- Takes the drive from a level shaft to an upright one, at 2.4 to 1.
- Datum: the point where the two axes cross at 90 degrees; heights count down from it.
- Pinion: 10 teeth, module 4, 25 degree pressure angle, profile shift +0.4, 16 mm face. Play between teeth 0.3 mm.
- Upright shaft: ends at 20 mm, with a spline of module 1 and 22 teeth down to 43.7 mm, then the hob's run-out neck.
- Below: a shim on the inner ring of a 25 mm bore bearing, its top at 54.5 mm.
- Above: a 32 mm washer, drawn down by an M8 bolt in the shaft's end.
- The gear case is lowered over the wheel through a 106 mm opening.
- Load: 217 N m at the engine's full torque. Oil bath.
- 3,000 a year.

The ratio gives 24 teeth and a pitch diameter of 96 mm. The widest point, at the back of the rim, is just under 101 mm and passes the 106 mm opening.

At the middle of the face the teeth carry 217 / 0.0406 = 5.3 kN. With a form factor of 0.3 the roots bear 5,300 / (16 x 3.4 x 0.3), about 330 MPa, so the steel is 16MnCr5, case-hardened. It is forged with its teeth, which leaves only 0.35 mm on each flank to finish-mill. The gaps run out through the rim's edge, where 3.3 mm of metal backs the roots. Where the pinion's face ends it is about 6 mm, and at the middle of the face almost 10 mm.

The hub reaches down to the shim and ends 0.5 mm above the shaft, so the washer clamps the wheel and not the shaft. The spline is broached. Over the lowest 11 mm the bore opens to 24 mm, because the shaft has only its neck there and nothing to drive.

The model, in CadQuery:

```python
"""Bevel wheel."""

import math
import cadquery as cq

SIDES = (-1, 1)  # right, left
SHIM = 0.5
MODULE = 2.5
LOW = (14, 50)
MAIN_Z = 315
CENTRES = MODULE * sum(LOW) / 2
COUNTER_Z = MAIN_Z - CENTRES
BEVEL_MODULE, BEVEL_ANGLE, BEVEL_SHIFT, BEVEL_PLAY = 4, 25, 0.4, 0.3  # cut teeth
BEVEL_ADDENDA = (5.1, 2.4)  # pinion, wheel; the pinion is topped to leave a land
UPPER_BEVEL = (10, 24, 16)
WHEEL_SPLINE = (1, 22)
RUN_OUT = 11
B6305 = (25, 62, 17)
UPPER_SEAT_Z = 163
WHEEL_BORE = WHEEL_SPLINE[0] * (WHEEL_SPLINE[1] - 1.6)
BEVEL_HUB = (UPPER_SEAT_Z + B6305[2] + SHIM - COUNTER_Z, (36, -50), (40, -19.5))
BEVEL_BORE = (BEVEL_HUB[0], (24, BEVEL_HUB[0] + RUN_OUT), (WHEEL_BORE, BEVEL_HUB[-1][1]))
BEVEL_BACK = -32


def polar(r, angle):
    return r * math.cos(math.radians(angle)), r * math.sin(math.radians(angle))


def steps(sizes, bore=False, edge=0.5):
    """(radius, z) along a turned outline, its edges broken."""
    start, *runs = sizes
    sign, points = -1 if bore else 1, []
    for k, (d, end) in enumerate(runs):
        for z, inward, other in ((start, 1, k - 1), (end, -1, k + 1)):
            rise = sign * (d - runs[other][0]) / 2 if 0 <= other < len(runs) else 9
            broken = rise if rise < 2 * edge else edge
            points += [(d / 2 - sign * broken, z), (d / 2, z + inward * broken)][::inward] if broken > 0.2 else [(d / 2, z)]
        start = end
    return points


def revolved(points):
    return cq.Workplane("XZ").polyline(points).close().revolve(360, (0, 0, 0), (0, 1, 0))


def flank(module, teeth, r, play, shift=0, angle=20):
    """Half the angle that an involute tooth spans at radius r."""
    a = math.radians(angle)
    b = math.acos(min(1, module * teeth / 2 * math.cos(a) / r))
    return math.degrees((math.pi / 2 + 2 * shift * math.tan(a) - play / module / 2) / teeth + math.tan(a) - a - math.tan(b) + b)


def spline_bore(module, teeth):
    """Broached outline of a hub that slides on a hobbed spline."""
    radii = [module * (teeth / 2 + f) for f in (-1, 0, 1.15)]
    return [
        polar(r, 360 * (k + 0.5) / teeth + side * flank(module, teeth, r, play=-0.25))
        for k in range(teeth)
        for side in SIDES
        for r in radii[::-side]
    ]


def bevel_point(pair, height, inner=False):
    """(radius, z) at a height above the pitch cone, whose apex is the origin."""
    cone, distance = math.atan2(pair[1], pair[0]), BEVEL_MODULE * math.hypot(*pair[:2]) / 2
    scale = 1 - inner * pair[2] / distance
    return scale * (distance * math.sin(cone) + height * math.cos(cone)), scale * (height * math.sin(cone) - distance * math.cos(cone))


def bevel_section(pair, scale):
    """Outline of one gap: involutes of the back cone, radial under its base circle."""
    teeth, shift, cone = pair[1], -BEVEL_SHIFT, math.atan2(pair[1], pair[0])
    pitch, middle = BEVEL_MODULE * teeth / 2 / math.cos(cone), cq.Vector(math.sin(cone), 0, -math.cos(cone))
    distance = BEVEL_MODULE * math.hypot(*pair[:2]) / 2
    root, tip = BEVEL_MODULE * (shift - 1.25), BEVEL_MODULE * (shift + 1.1)
    points = []
    for height in [root + (tip - root) * k / 10 for k in range(11)]:
        r, z = bevel_point(pair, height)
        tooth = flank(BEVEL_MODULE, 2 * pitch / BEVEL_MODULE, pitch + height, BEVEL_PLAY, shift, BEVEL_ANGLE) / math.cos(cone)
        point = cq.Vector(*polar(r, 180 / teeth - tooth), z)
        points.append(point * (scale * distance / point.dot(middle)))
    opposite = [cq.Vector(p.x, -p.y, p.z) for p in points]
    peak = (points[-1] + opposite[-1]) * 0.6 - (points[0] + opposite[0]) * 0.1
    return cq.Wire.assembleEdges([
        cq.Edge.makeSpline(points),
        cq.Edge.makeLine(points[-1], peak),
        cq.Edge.makeLine(peak, opposite[-1]),
        cq.Edge.makeSpline(opposite),
        cq.Edge.makeLine(opposite[0], points[0]),
    ])


def bevel_gaps(pair):
    gap = cq.Solid.makeLoft([bevel_section(pair, scale) for scale in (0.55, 1.15)], True)
    return [gap.rotate(cq.Vector(0, 0, 0), cq.Vector(0, 0, 1), 360 * k / pair[1]) for k in range(pair[1])]


def bevel_rim(pair, back, floor, bore):
    outer, inner = [bevel_point(pair, BEVEL_ADDENDA[1], end) for end in (False, True)]
    blank = revolved([
        (bore / 2, back),
        (outer[0] + (outer[1] - back) / 10, back),
        outer,
        inner,
        (inner[0] - (inner[1] - floor) / 2, floor),
        (bore / 2, floor),
    ])
    return cq.Workplane(obj=blank.val().cut(*bevel_gaps(pair)))


hub = revolved(steps(BEVEL_HUB) + steps(BEVEL_BORE, bore=True)[::-1])
rim = bevel_rim(UPPER_BEVEL, BEVEL_BACK, BEVEL_HUB[-1][1], WHEEL_BORE)
broach = cq.Workplane("XY", origin=(0, 0, -60)).polyline(spline_bore(*WHEEL_SPLINE)).close().extrude(60)

result = hub.union(rim).cut(broach)
```
